- Closes the top of a toy quadcopter's X-shaped body, so that each arm becomes a tube that resists twist. It is also the face the buyer sees.
- Datum: body centre, z up from the seam; arms at 45°, sizes in mm.
- Lower shell: meets it at z 0; waist 33 from centre, pods of radius 15.5 at 102.5 along each arm. On each arm its wells offer seats 3.25 across at (40, 0), z 8.5, and at (80, ±5.5), z 0.8, measured along and across the arm, for 1.4 × 5 screws from below through a 0.9 floor.
- Motor caps, one a pod: foot at z 7.4, outlined by radius 5.6 on the rotor and 6.7 at 13 inboard; a 5.6 ear at 32 inboard, on an arm 3.2 wide, has a 3.1 boss down to z 4.4, screwed from below.
- Guards: a 3.2 stud passes down 15.3 outboard of each rotor.
- Inside: an antenna wire reaches z 5.4 near the centre.
- Indoor and garden use, 0 to 40 °C. 100,000 a year.

The shell has to look clean from above, so no screw shows there. Twelve bosses, 3.1 across at the tip, hang inside and take the screws from below. Their tips drop into the lower shell's seats and lock the two halves sideways.

I mould it in ABS with a 0.9 wall. It rises 19.5 at the centre, well above the antenna, and falls to 9 over the rotors, which keeps the arms light. Everything lies along one vertical pull, so the mould needs no slides.

Each motor cap sinks into a pocket with 0.15 play and stands on a ledge at z 7.4. The ledge is open in the middle, so that motor and bearing can rise through it. At the ear the pocket deepens to z 4.4 for the cap's boss, with a 1.6 hole for its screw. The guard's stud gets a notch about 0.5 wider than itself, because the lower shell locates the stud and a second tight hole would fight it.

CAD program (build123d, mm):

```python
"""Upper shell."""

import functools
import math
from bisect import bisect
from itertools import accumulate
from build123d import *

ROTOR_PITCH = 145
ARM = ROTOR_PITCH / math.sqrt(2)
ARM_ANGLES = (135, 45, -45, -135)  # front left, front right, rear right, rear left
WALL, DRAFT, PLAY = 0.9, 0.6, 0.15
WAIST, POD_R = 33, 15.5
OUTLINE = [(33, 16.4), (42, 12.8), (52, 10.2), (61, 8.7), (69, 8.2), (77, 9.4), (85, 12.4), (93, 14.8)]  # along the arm, half width
BACK = [(0, 19.5, 2), (20, 18.4, 2), (40, 15.3, 2.1), (58, 11.5, 2.2), (74, 9.3, 2.3), (88, 9, 2.3), (ARM, 9, 2.3)]  # radius, height, fullness
BELLY = [(0, 29.3, 3.8), (22, 29, 3.8), (32, 27, 3.6), (43, 20, 3.1), (54, 15, 2.8), (72, 12.2, 2.8), (88, 13.1, 3.8), (ARM, 13.5, 4.5)]
RIM_LEAN = 0.05
PILOT_D = 1.1
CLEAR_D = 1.6
BOSS_D = 3.1
ROOT_SCREW, NECK_SCREW = 40, (80, 5.5)
SHELL_SCREWS = [(ROOT_SCREW, 0, 8.5), (*NECK_SCREW, 0.8), (NECK_SCREW[0], -NECK_SCREW[1], 0.8)]  # along the arm, across it, height at which the bosses meet
CAP_Z = 7.4
PLINTH_R = 5.6
TOWER_R = 6.7
TOWER_X = -13
EAR_X, EAR_D, EAR_TOP, TAB_W, EAR_FOOT = -32, 5.6, 10.2, 3.2, 4.4
LUG_X = 15.3
STUD_D = 3.2


def blend(rows, x):
    """The other columns of a table at x, on smooth curves that never overshoot it and end level."""
    x = min(x, rows[-1][0])
    k = min(bisect([r[0] for r in rows], x), len(rows) - 1)

    def slope(i, c):
        if i in (0, len(rows) - 1):
            return 0
        p, q = ((rows[j + 1][c] - rows[j][c]) / (rows[j + 1][0] - rows[j][0]) for j in (i - 1, i))
        return 2 * p * q / (p + q) if p * q > 0 else 0

    a, b = rows[k - 1], rows[k]
    h = b[0] - a[0]
    t = (x - a[0]) / h
    return [(1 + 2 * t) * (1 - t) ** 2 * a[c] + t * (1 - t) ** 2 * h * slope(k - 1, c) + t * t * (3 - 2 * t) * b[c] + t * t * (t - 1) * h * slope(k, c)
            for c in range(1, len(a))]


def post(d, z0, z1, draft=DRAFT):
    """A round post or hole, d across at z0, that narrows toward z1 by its draft."""
    plane, high = Plane((0, 0, z0), x_dir=(1, 0, 0), z_dir=(0, 0, z1 - z0)), abs(z1 - z0)
    return Solid.make_cone(d / 2, d / 2 - high * math.tan(math.radians(draft)), high, plane) if draft else Solid.make_cylinder(d / 2, high, plane)


def prism(sketch, z0, z1, draft=0):
    """A sketch drawn from z0 to z1, narrowing by its draft."""
    with BuildPart() as part:
        extrude(sketch, amount=abs(z1 - z0), dir=(0, 0, 1), taper=draft)
    return Plane((0, 0, z0), x_dir=(1, 0, 0), z_dir=(0, 0, z1 - z0)) * part.part


def on_arms(*spots):
    """Spots (along the arm, across it) on all four arms."""
    return [Rot(0, 0, angle) * Pos(x, y) for angle in ARM_ANGLES for x, y in spots]


RIM = [(0, WAIST ** 2 / 2), (WAIST, WAIST ** 2 / 2),
       *((math.hypot(a, b), a * b) for a, b in [*OUTLINE, (ARM, POD_R), (2 * ARM - OUTLINE[-1][0], OUTLINE[-1][1])])]


def height(rows, a, b):
    """How far the skin stands from the seam, a along an arm and b across it."""
    r = math.hypot(a, b)
    high, n = blend(rows, r)
    lean = RIM_LEAN ** (n / (n - 1))
    rise = lambda t: max(1 - t ** n + lean, 0) ** (1 / n) - lean ** (1 / n)
    return high * rise(abs(a * b) / blend(RIM, r)[0]) / rise(0)


def half_width(a):
    low, high = 0, a
    while high - low > 1e-9:
        b = (low + high) / 2
        low, high = (b, high) if a * b < blend(RIM, math.hypot(a, b))[0] else (low, b)
    return low


def section(rows, side, u, wall, steps=30):
    """Points of the skin from an arm's spine down to its rim, wall deep; u runs from the waist (0) to the rotor (1)."""
    corner = WAIST / math.sqrt(2)
    a = corner + (ARM - corner) * u
    b, spine = half_width(a), a - corner * (1 - u) ** 3
    on_skin = lambda f: Vector(spine + (a - spine) * f, b * f, height(rows, spine + (a - spine) * f, b * f))
    shares = [math.sin(k * math.pi / 400) for k in range(201)]
    fine = [on_skin(f) for f in shares]
    run = [0, *accumulate((q - p).length for p, q in zip(fine, fine[1:]))]
    points, e = [], 1e-5
    for k in range(steps + 1):
        i = min(bisect(run, run[-1] * k / steps), 200)
        p = on_skin(shares[i - 1] + (shares[i] - shares[i - 1]) * (run[-1] * k / steps - run[i - 1]) / (run[i] - run[i - 1]))
        normal = Vector((height(rows, p.X - e, p.Y) - height(rows, p.X + e, p.Y)) * (u < 1), height(rows, p.X, p.Y - e) - height(rows, p.X, p.Y + e), 2 * e)
        p -= normal.normalized() * wall
        points.append(Vector(p.X, p.Y, p.Z * side * (k < steps)))
    return points


@functools.cache
def skin(side, wall=0, stations=60):
    """The solid above (1) or below (-1) the seam: one half arm is lofted, mirrored, closed by the pod's round end and set on all four arms."""
    sections = [section(BACK if side > 0 else BELLY, side, k / stations, wall) for k in range(stations + 1)]
    half = Face.make_surface_from_array_of_points(sections, tol=0.015, min_deg=3, max_deg=3)
    end = Face.revolve(half.edges().sort_by(Axis.X)[-1], -180, Axis((ARM, 0, 0), (0, 0, 1)))
    faces = [f.rotate(Axis.Z, angle) for angle in ARM_ANGLES for f in (half, half.mirror(Plane.XZ), end)]
    seam = Face(Wire([e for f in faces for e in f.edges() if abs((e @ 0.5).Z) < 1e-4]))
    return Solid(Shell([*faces, seam])).fix()


def cap_outline(more=0, tab=True):
    """The foot of the motor cap, in a pod's frame."""
    lean = math.asin((TOWER_R - PLINTH_R) / -TOWER_X)
    with BuildSketch() as outline:
        with BuildLine():
            ends = [(x + (r + more) * math.sin(lean), (r + more) * math.cos(lean)) for x, r in ((0, PLINTH_R), (TOWER_X, TOWER_R))]
            (x0, y0), (x1, y1) = ends
            ThreePointArc((x0, -y0), (PLINTH_R + more, 0), (x0, y0))
            Line((x0, y0), (x1, y1))
            ThreePointArc((x1, y1), (TOWER_X - TOWER_R - more, 0), (x1, -y1))
            Line((x1, -y1), (x0, -y0))
        make_face()
        if tab:
            with Locations(((EAR_X + TOWER_X) / 2, 0)):
                Rectangle(TOWER_X - EAR_X, TAB_W + 2 * more)
            with Locations((EAR_X, 0)):
                Circle(EAR_D / 2 + more)
    return outline.sketch


@functools.cache
def make_upper_shell():
    with BuildPart() as room:
        add(skin(1, WALL))
        for a, b, z in SHELL_SCREWS:  # bosses
            with Locations(on_arms((a, b))):
                add(post(BOSS_D, z, BACK[0][1], -DRAFT), mode=Mode.SUBTRACT)
        with Locations(on_arms((ARM, 0))):  # ledge under each cap
            add(prism(cap_outline(PLAY + WALL), CAP_Z - WALL, EAR_TOP + 1), mode=Mode.SUBTRACT)
        with Locations(on_arms((ARM + EAR_X, 0))):
            add(post(BOSS_D + 2 * (PLAY + WALL), EAR_FOOT - WALL, CAP_Z, -DRAFT), mode=Mode.SUBTRACT)
    with BuildPart() as shell:
        add(skin(1))
        add(room.part, mode=Mode.SUBTRACT)
        with Locations(on_arms((ARM, 0))):
            add([prism(cap_outline(PLAY), CAP_Z, EAR_TOP + 1), prism(cap_outline(-WALL, tab=False), CAP_Z - 2, CAP_Z)], mode=Mode.SUBTRACT)
        with Locations(on_arms((ARM + EAR_X, 0))):
            add([post(BOSS_D + 2 * PLAY, EAR_FOOT, CAP_Z, -DRAFT), post(CLEAR_D, EAR_FOOT - 2, EAR_FOOT, 0)], mode=Mode.SUBTRACT)
        with Locations(on_arms((ARM + LUG_X, 0))):  # notch for the guard's stud
            add(post(STUD_D + 4 * PLAY, -1, CAP_Z, -DRAFT), mode=Mode.SUBTRACT)
        for a, b, z in SHELL_SCREWS:
            with Locations(on_arms((a, b))):
                add(post(PILOT_D + 0.02, z - 1, height(BACK, a, b) - 1.4 * WALL), mode=Mode.SUBTRACT)
    return shell.part


result = make_upper_shell()
```
